- Closes the rear of a cell culture chamber, 490 mm wide and 665 mm high inside with 30 mm corners.
- Its inner face lies 517 mm behind the chamber's front edge. The 0.8 mm stainless floor, roof and walls end at 492 mm.
- These pass through it, in mm right of centre and above the floor, seen from the front:
  - 6 mm hose nipples: -140, -100, -50 and 100, all at 355
  - seals for 13 mm holes: (-70, 495), (70, 495), (-80, 425), (0, 425), (30, 170), (0, 601)
  - a 32 mm access tube: (-195, 615)
- A 450 x 630 mm foil heater lies flat on the rear, centred.
- Pins on the inner face carry an air duct and its cover, about 16 N.
- Inside: nearly saturated air at 45 °C, wiped with 70 % ethanol.
- 2,000 a year.

A flat rear sheet would put the weld in the chamber's corner, where wet dirt collects and a cloth can't reach. I draw the back as a shallow tray instead. Its sides come 25 mm forward, so the seam lies on the straight walls and the corner is a smooth 12 mm bend. That leaves 13 mm of straight side before the weld.

The sheet is 0.8 mm stainless 304, like the liner it butts against, so both edges melt evenly. It stands the humid air and ethanol, and is polished after welding.

The bend leaves a flat of 466 x 641 mm on the outside, enough for the 450 x 630 mm heater. A bend above 17.5 mm would lift the heater's upper and lower edges.

All eleven holes are pierced after drawing, so the draw can't pull them out of place. The nipple holes are 6.1 mm, a close fit for welding. The access tube's hole is 32.2 mm. At 32 mm, the tube's own outside, it would leave no play, and a tube slightly over size wouldn't go in; 0.1 mm a side still welds well.

The part in CadQuery (millimetres):

```python
"""Chamber back.

The origin is the middle of the open front rim, and z points to the rear.
Heights in the constants count from the ground, where the chamber's floor is at 165.
"""

import cadquery as cq

THIN = 0.8
ROOM_W, ROOM_H, ROOM_R, FLOOR = 490, 665, 30, 165
MID = FLOOR + ROOM_H / 2
BACK_DEPTH = 25
BEND_R = 12
FAN_Z = 766
PORT = (-195, 780)
PORT_D = 32.2  # the access tube is 32 outside
ROD = (30, 335)
PROBES = [(-70, 660), (70, 660), (0, 590), (-80, 590)]  # CO2, O2, temperature, high limit
GAS_X = (-100, -50)
SAMPLE_X = -140
VENT_X = 100
NIPPLE_Z = 520

NIPPLES = [(x, NIPPLE_Z) for x in (*GAS_X, SAMPLE_X, VENT_X)]
WALL_SEALS = [*PROBES, ROD, (0, FAN_Z)]


def form(lift):
    """The solid under the pressed sheet's lower face (lift 0) or upper face (lift THIN)."""
    return (
        cq.Workplane("XY")
        .rect(ROOM_W + 2 * lift, ROOM_H + 2 * lift)
        .extrude(BACK_DEPTH + lift)
        .edges("|Z")
        .fillet(ROOM_R + lift)
        .faces(">Z")
        .edges()
        .fillet(BEND_R + lift)
    )


back = form(THIN).cut(form(0))

# The back is seen from behind: x is mirrored and the product's height runs along y.
for places, d in ((NIPPLES, 6.1), (WALL_SEALS, 13), ([PORT], PORT_D)):
    back = (
        back.faces(">Z")
        .workplane(origin=(0, 0, 0))
        .pushPoints([(-x, z - MID) for x, z in places])
        .hole(d)
    )

result = back
```
